We need the anticlockwise propeller (seen from above) for a palm-sized indoor quadcopter with four shrouded rotors. Heights count from the motor's front face.

- Shaft: 1 mm diameter, plain, its end at 4.9 mm. The motor's bush, 2.2 mm across, stands up 0.3 mm.
- Duct: throat 33 mm in diameter, up to 3.2 mm, flaring above that.
- Struts below: tops at -0.1 mm by the motor, rising to 0.5 mm at 15.6 mm from the axis and 1.1 mm at the duct's wall.

It should lift 10 g in hover at about 28,000 rpm and 15 to 17 g at full throttle, where the motor gives 1.0 mN m and at most 36,000 rpm. Owners replace it by hand, without tools, and it will strike curtains and fingers. Each aircraft uses two of this hand, so 200,000 a year.

Blades that strike things must bend before they break, so I use PA6, injection moulded. A diameter of 31.4 mm leaves 0.8 mm to the throat.

Four blades put enough area in that small circle. Seen from above, the chord is 5.6 mm at its widest, and the pitch falls from about 33 degrees there to 21 near the tip, where the blade moves faster. The blades are 0.62 mm thick at mid-chord. Spin is no threat to them: 1,130 x 3,770² x (0.0157² - 0.0035²)/2 = 1.9 MPa.

The bore is 1.02 mm, with three small ribs at 0.94 mm over 2.5 mm of length. Only the ribs crush, so a hand can push the propeller on and pull it off. The bore's closed end lands on the shaft and sets the height, with the hub's skirt 0.7 mm above the motor. The 7 mm hub is cored to a 0.7 mm skirt and a 2.6 mm boss. Above the shaft's end a solid boss would be a lump 2.7 mm across and 3.9 mm high, about four times as thick as the skirt, and would sink or hold a void. So the hub has a blind hole from the top, on the axis, 2.9 mm deep. It widens from 1.3 mm in diameter at its floor to 1.4 mm at its mouth, to release from the mould. It leaves a wall of 0.7 mm around it and 0.9 mm over the shaft.

The part in FreeCAD (millimetres):

```python
"""Propeller CCW. The origin is on its axis, 6.4 mm above the motor's front face; z points up."""

import FreeCAD as App
import Part
from FreeCAD import Vector
from math import cos, hypot, radians, sin, sqrt

MOTOR_TOP = -6.4
SHAFT_D, SHAFT_OUT = 1, 4.9
PROP_R, HUB_D, HUB_Z, HUB_BOTTOM, HUB_WALL = 15.7, 7, -1.1, -5.7, 0.7
PROP_BORE, PROP_BOSS, PROP_BOSS_Z = SHAFT_D + 0.02, 2.6, -5.3  # the boss ends inside the skirt, clear of the motor's bush
SPLINE_D, SPLINE_W, SPLINE_L = SHAFT_D - 0.06, 0.2, 2.5  # three crush ribs alone grip the shaft
CORE_D, CORE_FLOOR = (1.3, 1.4), 0.9  # blind hole from the top: its width at the floor and the mouth, and what it leaves over the shaft
BLADE_T, BLADE_EDGE, CAMBER = 0.62, 0.5, 0.06
BLADE = [(1.6, 2.2, -1.0, -1.8, -4.9), (4.5, 3.4, -0.7, -1.8, -4.9), (7.4, 3.8, -1.0, -1.8, -4.7),
         (10.3, 3.4, -1.7, -1.8, -4.5), (13.2, 2.6, -2.3, -1.8, -4.2), (16.1, 1.8, -2.6, -1.8, -4.0)]
Z_AXIS = Vector(0, 0, 1)


def polar(centre, radius, angle):
    return centre[0] + radius * cos(radians(angle)), centre[1] + radius * sin(radians(angle))


def blade_line(row, share):
    """A point of a blade section's camber line: share 0 is the trailing edge, 1 the leading edge."""
    _, lead_y, lead_z, trail_y, trail_z = row
    arch = 4 * CAMBER * (lead_y - trail_y) * share * (1 - share)
    return trail_y + (lead_y - trail_y) * share, trail_z + (lead_z - trail_z) * share + arch


def revolve_domed(profile, radius):
    """Revolve an (x, z) profile about z; an outward arc closes it from its last point to its first."""
    points = [Vector(x, 0, z) for x, z in profile]
    start, end = points[-1], points[0]
    chord = end - start
    sagitta = radius - sqrt(radius ** 2 - (chord.Length / 2) ** 2)
    outward = Vector(chord.z, 0, -chord.x).normalize()
    middle = (start + end) * 0.5 + outward * sagitta
    edges = Part.makePolygon(points).Edges + [Part.Arc(start, middle, end).toShape()]
    return Part.Face(Part.Wire(edges)).revolve(Vector(0, 0, 0), Z_AXIS, 360)


def hub_room():
    """The cored underside of the hub, and the ribbed bore for the shaft."""
    r, top = HUB_D / 2 - HUB_WALL, MOTOR_TOP + SHAFT_OUT
    room = revolve_domed([(PROP_BOSS / 2 + 0.1, HUB_Z + 2.1), (PROP_BOSS / 2, PROP_BOSS_Z), (PROP_BORE / 2 + 0.25, PROP_BOSS_Z), (PROP_BORE / 2, PROP_BOSS_Z + 0.35),
                          (PROP_BORE / 2, top), (0, top), (0, HUB_BOTTOM), (r + 0.05, HUB_BOTTOM), (r - 0.05, HUB_Z + 0.3)], r)
    rib = Part.makeBox(SPLINE_W, SPLINE_W, SPLINE_L, Vector(SPLINE_D / 2, -SPLINE_W / 2, top - SPLINE_L))
    return room.cut([rib.rotated(Vector(0, 0, 0), Z_AXIS, angle) for angle in (30, 150, 270)])


def make_propeller_ccw():
    sections = []
    for row in BLADE:
        steep = hypot(row[1] - row[3], row[2] - row[4]) / (row[1] - row[3])
        half = [BLADE_EDGE / 2, BLADE_T * steep / 2, BLADE_EDGE / 2]
        line = [blade_line(row, share) for share in (0, 0.5, 1)]
        upper, lower = ([Vector(row[0], y, z + way * h) for (y, z), h in zip(line, half)] for way in (1, -1))
        top, bottom = Part.BSplineCurve(), Part.BSplineCurve()
        top.interpolate(upper)
        bottom.interpolate(lower[::-1])
        sections.append(Part.Wire([top.toShape(), Part.makeLine(upper[2], lower[2]),
                                   bottom.toShape(), Part.makeLine(lower[0], upper[0])]))
    blade = Part.makeLoft(sections, True, False, False, 8)
    blade = blade.common(Part.makeCylinder(PROP_R, 20, Vector(0, 0, -10)))

    r = HUB_D / 2
    shoulder = polar((0, HUB_Z), r, 1)
    prop = revolve_domed([(0, HUB_Z + r), (0, HUB_BOTTOM), (r + 0.05, HUB_BOTTOM), shoulder], r)
    prop = prop.multiFuse([blade.rotated(Vector(0, 0, 0), Z_AXIS, angle) for angle in (0, 90, 180, 270)]).removeSplitter()
    prop = prop.cut(hub_room())
    # The blind hole keeps the boss from being a thick lump above the shaft
    core = Part.makeCone(CORE_D[0] / 2, CORE_D[1] / 2, HUB_D / 2, Vector(0, 0, MOTOR_TOP + SHAFT_OUT + CORE_FLOOR))
    return prop.cut(core).removeSplitter()


result = make_propeller_ccw()
Part.show(result)
```
